Three planet gears in a robot joint need their pins held at the rear, by a part that also clamps the output bearing's inner race without selected shims. Taking the race's rear face as zero, the race is 30 mm in bore and 33.8 mm outside; the output flange offers a seat at 0.8 mm, from 9.4 to 16.6 mm across, and lies at 0.7 mm outside that, out to 30.01 mm across; the planets, 18.8 mm across on a radius of 11.8 mm, run with their washers up to 4.7 mm, and a rotating plate passes at 6 mm. A 6.4 mm sun gear passes through the centre, three M1.6 screws come from the flange on the same 11.8 mm radius, midway between the 2.5 mm pins, each pin carries 215 N at peak, shared with the flange, and the bearing can pull with 1,490 N. Yearly need: 1,500.

The pull comes to 497 N for each screw, and the only room for screws is between the planets. Pockets of 19.3 mm clear the gears and leave three posts, 5.2 mm wide at the screws. A tapped M1.6 hole comes within 1.35 mm of the pocket on each side, so I use 42CrMo4 steel.

The cage is turned with a foot to hold it by; the pockets and holes are then machined, and the foot is turned off. Each post stands on the race at its outer edge and on the flange near the axis. Between them the screw pulls across a 0.1 mm gap, so small errors in width are taken up without shims. The lever raises the screw's load, which is the cost of this clamp.

An outside of 33.4 mm keeps the cage on the inner race. The floor behind the planets is 1.1 mm thick, holds the pin ends in 2.52 mm holes and clears the rotating plate by 0.2 mm.

The part in build123d (millimetres):

```python
"""Planet cage. The rear half of the output carrier. Each post is a clamp, its toe on the main bearing's inner race and its heel near the axis.

The race's rear face, the brief's zero, is at z = 7.2 here, and z grows toward the rear."""

import math
from build123d import *

SLIP = 0.04
PRESS = 0.02
END_PLAY = 0.05
CLAMP_RELIEF = 0.1  # under the screws of a clamp that stands on its toe and its heel
EDGE = 0.2
MOUTH = 0.15  # chamfer of tapped and reamed holes
SCREW_D = 1.6
MODULE = 0.4
OUT_PLANET_TEETH = 45
OUT_RING_TEETH = 104
OUT_PLANETS = 3
OUT_ORBIT = MODULE * (OUT_RING_TEETH - OUT_PLANET_TEETH) / 2
OUT_PLANET_D = MODULE * (OUT_PLANET_TEETH + 2)
OUT_WIDTH = 3.5
PIN_D = 2.5
WASHER_T = 0.2
MAIN_BORE = 30
MAIN_W = 5
MAIN_Z = 2.2
MAIN_BACK = MAIN_Z + MAIN_W
FLANGE_BACK = 7.9
HEEL_Z = FLANGE_BACK + CLAMP_RELIEF
OUT_PLANET_Z = FLANGE_BACK + WASHER_T + END_PLAY
CAGE_FLOOR = OUT_PLANET_Z + OUT_WIDTH + END_PLAY + WASHER_T
CAGE_FRONT, CAGE_BACK = MAIN_BACK, CAGE_FLOOR + 1.1
CENTRE_LIP_BORE = 9.4
CAGE_SCREW_ANGLE = 60
CAGE_D = 33.4
CAGE_BORE = CENTRE_LIP_BORE
CAGE_POCKET_D = OUT_PLANET_D + 0.5
CAGE_OUTSIDE = [(CAGE_D, CAGE_FRONT, EDGE), (CAGE_D, CAGE_BACK, EDGE)]
CAGE_INSIDE = [(MAIN_BORE + SLIP, CAGE_FRONT, EDGE), (MAIN_BORE + SLIP, HEEL_Z), (CAGE_BORE, HEEL_Z), (CAGE_BORE, CAGE_BACK)]


def polar(r, angle):
    return r * math.cos(math.radians(angle)), r * math.sin(math.radians(angle))


def spaced(count, start=0):
    return [start + 360 * k / count for k in range(count)]


def half_section(outside, inside=None):
    """Points (radius, z) round a turned piece, with its chamfers."""
    inside = inside or [(0, outside[0][1]), (0, outside[-1][1])]
    corners = [(Vector(c[0] / 2, c[1]), c[2] if len(c) > 2 else 0) for c in outside + inside[::-1]]
    points = []
    for k, (here, size) in enumerate(corners):
        beside = [corners[k - 1][0], corners[(k + 1) % len(corners)][0]]
        points += [here + (p - here).normalized() * size for p in beside] if size else [here]
    return [(p.X, p.Y) for p in points]


def turned(outside, inside=None):
    """The solid that an outside and an inside outline give about Z."""
    with BuildPart() as blank:
        with BuildSketch(Plane.XZ):
            Polygon(*half_section(outside, inside), align=None)
        revolve(axis=Axis.Z)
    return blank.part


def through_hole(d, depth):
    """A tapped or reamed hole with its chamfer, from z = 0 down."""
    return turned([(d, -depth), (d, -MOUTH), (d + 2 * MOUTH, 0)])


def from_front(z, r=0, angles=(0,)):
    """Hole mouths in a face that looks toward the flange."""
    return [Pos(*polar(r, a), z) * Rot(180, 0, 0) for a in angles]


with BuildPart() as part:
    add(turned(CAGE_OUTSIDE, CAGE_INSIDE))
    with BuildSketch(Plane.XY.offset(CAGE_FRONT)):
        with PolarLocations(OUT_ORBIT, OUT_PLANETS):
            Circle(CAGE_POCKET_D / 2)
    extrude(amount=CAGE_FLOOR - CAGE_FRONT, mode=Mode.SUBTRACT)
    with Locations(*from_front(CAGE_FLOOR, OUT_ORBIT, spaced(OUT_PLANETS))):
        add(through_hole(PIN_D + PRESS, CAGE_BACK - CAGE_FLOOR), mode=Mode.SUBTRACT)
    with Locations(*from_front(HEEL_Z, OUT_ORBIT, spaced(OUT_PLANETS, CAGE_SCREW_ANGLE))):
        add(through_hole(SCREW_D, CAGE_BACK - HEEL_Z), mode=Mode.SUBTRACT)

result = part.part
```
